Front half of an adult mannequin's left forearm, split along its length from a back half.

- Datum: the elbow's axis at the arm's middle; u to the wrist, v across toward the side of the elbow screw's head, w to the front. The halves meet at w = 0.
- Screws, 2.9 mm self-tapping, come from the back half at u = 55 (v ±27), 142 (±24) and 236 (±17.5).
- Elbow: two 4 mm steel plates between v = -4.5 and 4.5, one of them the upper arm's. It bends 135° to the front, and this end of the forearm turns in a 51 mm bore across the upper arm. The pivot's M6 lock nut, 10 mm across flats, lies from v = -6 to -13 and must not turn. A key must reach the screw from outside.
- Wrist: a barrel 26 mm across, with an 18 mm neck from u = 232 to 240, rolls in both halves and must not pull out. A 14 x 2.5 mm O-ring in a 14.4 mm groove round the neck rubs on both halves, and so holds the wrist where it is turned.
- Pulse: a soft tube, 6 x 30 mm, felt from u = 190 to 220 near the middle; a 4 mm air tube feeds it.
- 70 N pull at the wrist. 100 a year.

The outside is an adult forearm, and the inside is full of seats, so the half is sintered in PA12 without a mould. The wall is 3 mm.

Four screw bosses and the solid wrist end take the six screws. A 6 mm spigot round each, 1.5 mm high, lines up the halves.

At the wrist a rib with an 18.5 mm bore fits the barrel's neck between 26.5 mm bores, so the barrel can roll but not pull out. At the elbow a 10 mm slot passes the steel plates, half of a hexagonal pocket holds the nut, and half of a 5.5 mm hole at the other side admits the key.

The pulse tube lies in an open bed at the surface, backed by a rib, so that it swells toward the finger. A window at its elbow end lets the air tube in.

The part in CadQuery (millimetres):

```python
"""Left forearm front. The origin is the brief's datum, but x points to the shoulder: u = -x, v = y, w = z."""

import math
import cadquery as cq

ARM_WALL = 3
FOREARM = 254
FOREARM_ROWS = [(-FOREARM, 24, -25, 21, 0, 2.4, 2.4), (-215, 26, -28, 23, 0, 2.3, 2.3), (-160, 29, -33, 25, 0, 2.2, 2.2), (-100, 33, -38, 28, 0, 2.2, 2.2), (-62, 34, -40, 28, 0, 2.2, 2.2),
                (-30, 33, -41, 23, 0, 2.2, 2.2), (-1, 32, -42, 19, 0, 2.2, 2.2)]
KNUCKLE_ROWS = [(-12, 28, -23, 17, 0, 2.4, 2.2), (0, 29, -24, 17, 0, 2.4, 2.2), (10, 27, -21, 15, 0, 2.4, 2.2), (18, 22, -15, 11, 0, 2.4, 2.2), (22, 16, -9, 7, 0, 2.4, 2.2), (23.5, 9, -4, 4, 0, 2.4, 2.2)]
KNUCKLE_ROOM = 25.5
ARM_SCREWS = [(-55, -27), (-55, 27), (-142, -24), (-142, 24), (-236, -17.5), (-236, 17.5)]
RADIAL_AT, RADIAL_SLOPE, RADIAL_WINDOW = (-220, 5, 20.6), 0.04, (-191, -175)
WRIST_BARREL = 26
WRIST_NECK = 18
WRIST_NECK_AT = (-240, -232)
PULSE_TUBE, PULSE_RIB = (6, 4, 30), 11
LOCK_NUTS = {3: (5.5, 2.4, 4), 6: (10, 5.2, 7)}
PILOT = {2.2: 1.8, 2.9: 2.3, 3.9: 3.1}


def through(rows, at):
    """The row whose first value is at, on curves that pass through the rows and never overshoot them."""
    def rate(i, c):
        return (rows[i + 1][c] - rows[i][c]) / (rows[i + 1][0] - rows[i][0])

    def slope(i, c):
        p, q = rate(max(i - 1, 0), c), rate(min(i, len(rows) - 2), c)
        return 2 * p * q / (p + q) if p * q > 0 else 0

    k = min(max(sum(r[0] <= at for r in rows) - 1, 0), len(rows) - 2)
    h = rows[k + 1][0] - rows[k][0]
    t = min(max((at - rows[k][0]) / h, 0), 1)
    return [(1 + 2 * t) * (1 - t) ** 2 * rows[k][c] + t * (1 - t) ** 2 * h * slope(k, c) + t * t * (3 - 2 * t) * rows[k + 1][c] + t * t * (t - 1) * h * slope(k + 1, c) for c in range(1, len(rows[0]))]


def stations(rows, count):
    """Rows for count sections, at even steps along the outline."""
    run = [0]
    for a, b in zip(rows, rows[1:]):
        run.append(run[-1] + math.hypot(b[0] - a[0], max(abs(v - u) for u, v in zip(a[1:4], b[1:4]))))
    table = [(s, *r) for s, r in zip(run, rows)]
    return [through(table, run[-1] * i / (count - 1)) for i in range(count)]


def oval(row, count):
    """Points round a section, from its back."""
    x, half, back, front, mid, *full = row
    points = []
    for j in range(count):
        turn = 2 * math.pi * j / count
        across, up = math.sin(turn), -math.cos(turn)
        n = full[up < 0]
        reach = (abs(across) ** n + abs(up) ** n) ** (-1 / n)
        points.append(cq.Vector(x, half * across * reach, mid + (front - mid if up > 0 else mid - back) * up * reach))
    return points


def swollen(grid, height):
    """A grid of sections moved outward by height; its two end sections stay flat."""
    out = []
    for i, ring in enumerate(grid):
        before, after, n, moved = grid[max(i - 1, 0)], grid[min(i + 1, len(grid) - 1)], len(ring), []
        for j, p in enumerate(ring):
            round_it = ring[(j + 1) % n] - ring[j - 1]
            moved.append(p + round_it.normalized().cross((after[j] - before[j]).normalized()).normalized() * height)
        out.append(moved)
    for i in (0, -1):
        x = sum(p.x for p in out[i]) / len(out[i])
        out[i] = [cq.Vector(x, p.y, p.z) for p in out[i]]
    return out


def lofted(grid):
    """The solid through closed sections."""
    wires = [
        cq.Wire.assembleEdges([cq.Edge.makeSpline(ring, periodic=True, parameters=list(range(len(ring) + 1)))])
        for ring in grid
    ]
    return cq.Workplane(obj=cq.Solid.makeLoft(wires))


def limb_body(rows, wall=0.0):
    """An arm's outside, or the room wall under it."""
    return lofted(swollen([oval(row, 20) for row in stations(rows, 12)], -wall))


neck, inner = WRIST_NECK_AT

# The forearm's wall
room_start, room_end = inner + 5, FOREARM_ROWS[-1][0] - ARM_WALL
room = limb_body(FOREARM_ROWS, ARM_WALL).intersect(
    cq.Workplane(origin=((room_start + room_end) / 2, 0, 0)).box(room_end - room_start, 120, 120)
)
forearm_wall = (
    limb_body(FOREARM_ROWS)
    .union(limb_body(KNUCKLE_ROWS))
    .cut(room)
    .cut(limb_body(KNUCKLE_ROWS, ARM_WALL))
    .union(cq.Workplane("XZ", origin=(0, -7, 0)).circle(17 / 2).extrude(19.5))  # holds the elbow's nut
    .cut(cq.Workplane("XZ", origin=(0, -7, 0)).polygon(6, 2 * (LOCK_NUTS[6][0] + 0.4) / math.sqrt(3)).extrude(9))
)

# Screw posts and the pulse tube's rib, kept within the wall
radial_bed = cq.Plane(origin=RADIAL_AT, xDir=(-RADIAL_SLOPE, 0, 1), normal=(1, 0, RADIAL_SLOPE))
inside = (
    cq.Workplane()
    .pushPoints(ARM_SCREWS[:4])
    .circle(10.5 / 2)
    .extrude(70)
    .union(cq.Workplane(radial_bed).workplane(offset=-4).circle(PULSE_RIB / 2).extrude(PULSE_TUBE[2] + 2))
    .intersect(limb_body(FOREARM_ROWS, ARM_WALL / 2))
)

shell = (
    forearm_wall
    .intersect(cq.Workplane(origin=(-120, 0, 0)).box(360, 120, 70, centered=(True, True, False)))
    .union(inside)
    .cut(cq.Workplane("XZ", origin=(0, 40, 0)).circle(5.5 / 2).extrude(30))  # a key resets the elbow's friction from outside
    .cut(
        cq.Workplane("XZ")
        .polyline([(-36, 40), (-36, 0), (-18, -KNUCKLE_ROOM), (40, -KNUCKLE_ROOM), (40, 40)])
        .close()
        .extrude(5, both=True)
    )  # the bones pass here
    .cut(cq.Workplane("YZ", origin=(inner + 6, 0, 0)).circle((WRIST_NECK + 0.5) / 2).extrude(-40))
)
for x in (neck + 0.2, inner + 19.8):
    shell = shell.cut(cq.Workplane("YZ", origin=(x, 0, 0)).circle((WRIST_BARREL + 0.5) / 2).extrude(-20))

# Spigots and pilot holes
shell = (
    shell
    .union(cq.Workplane(origin=(0, 0, -1.5)).pushPoints(ARM_SCREWS).circle(6 / 2).extrude(1.5))
    .cut(cq.Workplane(origin=(0, 0, -2)).pushPoints(ARM_SCREWS).circle(PILOT[2.9] / 2).extrude(11.5))
)

# An open bed, in which a pulse tube is backed against the finger and has room to swell
r, length = PULSE_TUBE[0] / 2 + 0.05, PULSE_TUBE[2]
bed_start = cq.Workplane(radial_bed).workplane(offset=-2)
groove = bed_start.circle(r).extrude(length + 4).union(
    cq.Workplane(bed_start.plane)
    .polyline([(0, r + 0.4), (8, r + 4), (8, -r - 4), (0, -r - 0.4)])
    .close()
    .extrude(length + 4)
)
window = (
    cq.Workplane(origin=(sum(RADIAL_WINDOW) / 2, RADIAL_AT[1] + 0.5, 10))
    .box(RADIAL_WINDOW[1] - RADIAL_WINDOW[0], 9, 30, centered=(True, True, False))
    .edges("|Z")
    .fillet(2)
)

result = shell.cut(groove).cut(window)
```
